A lever's roller must raise and lower a vertical output shaft by 15 mm through this part, and hold it up while the shaft turns and the roller's carrier does not. Take the roller's axis as height zero. The roller is 12 mm in diameter and lies radially, from 12 to 20 mm off the shaft's axis; its carrier starts at 21 mm. The shaft ends in a 14 mm spigot, 13 mm long, below a 20 mm shoulder at +11 mm, with an M6 thread in its end. Nothing may stand higher than +13 mm or lower than −15 mm. The load is up to about 70 N, and the lift repeats up to once a second for years, in oil. Fifty a year are needed.

Two flanges with a groove between them hold the roller up and down at any angle of the shaft. The groove is 12.04 mm wide. The 0.04 mm of play lets the roller touch one flange at a time, so it can roll, with some slip along its length.

The flanges are 38 mm across and stop 2 mm short of the roller's carrier. The 22 mm core leaves 1 mm at the roller's inner end. Rolling contact on the same two faces calls for a hard skin, so I turn the collar from 16MnCr5, case harden it, and grind the roller faces and the shaft seat. Inside corners get a 0.5 mm slope, since sharp ones may crack in hardening.

The 14.01 mm seat is 13.5 mm deep, so the shaft's shoulder lands before its end does. One M6 screw from below clamps it, with its head sunk 4 mm.

The model, in CadQuery:

```python
"""Lift collar."""

import cadquery as cq

CLEAR = {2: 2.4, 2.5: 2.9, 3: 3.4, 4: 4.5, 5: 5.5, 6: 6.6, 8: 9, 10: 11}
EDGE = 0.3
ROOT_R = 0.5  # inside corners of hardened pieces
COVER_SINK_D = 11
ROLLER_D = 12
ROLLER_PLAY = 0.04
FLANK = (ROLLER_D + ROLLER_PLAY) / 2
GROOVE_LEAD_IN = 0.5
YOKE_D, YOKE_CORE, YOKE_H, YOKE_SEAT_D, YOKE_SEAT_L, YOKE_SINK = 38, 22, 22, 14, 13, 4

YOKE_SEAT_FIT, YOKE_FLOOR = YOKE_SEAT_D + 0.01, YOKE_H / 2 - YOKE_SEAT_L - 0.5

top = YOKE_H / 2
sink_floor = YOKE_SINK - top
outer_r, core_r = YOKE_D / 2, YOKE_CORE / 2
sink_r, bolt_r, seat_r = COVER_SINK_D / 2, CLEAR[6] / 2, YOKE_SEAT_FIT / 2

# The half section as (radius, z)
YOKE_OUTLINE = [
    # lower flange
    (outer_r - GROOVE_LEAD_IN, -top),
    (outer_r, -top + GROOVE_LEAD_IN),
    (outer_r, -FLANK - GROOVE_LEAD_IN),
    (outer_r - GROOVE_LEAD_IN, -FLANK),
    # roller groove
    (core_r + ROOT_R, -FLANK),
    (core_r, -FLANK + ROOT_R),
    (core_r, FLANK - ROOT_R),
    (core_r + ROOT_R, FLANK),
    # upper flange
    (outer_r - GROOVE_LEAD_IN, FLANK),
    (outer_r, FLANK + GROOVE_LEAD_IN),
    (outer_r, top - GROOVE_LEAD_IN),
    (outer_r - GROOVE_LEAD_IN, top),
    # seat
    (seat_r + 0.5, top),
    (seat_r, top - 0.5),
    (seat_r, YOKE_FLOOR + ROOT_R),
    (seat_r - ROOT_R, YOKE_FLOOR),
    # bolt hole and its sink
    (bolt_r, YOKE_FLOOR),
    (bolt_r, sink_floor),
    (sink_r - ROOT_R, sink_floor),
    (sink_r, sink_floor - ROOT_R),
    (sink_r, -top + EDGE),
    (sink_r + EDGE, -top),
]

collar = cq.Workplane("XZ").polyline(YOKE_OUTLINE).close().revolve(360, (0, 0, 0), (0, 1, 0))

result = collar
```
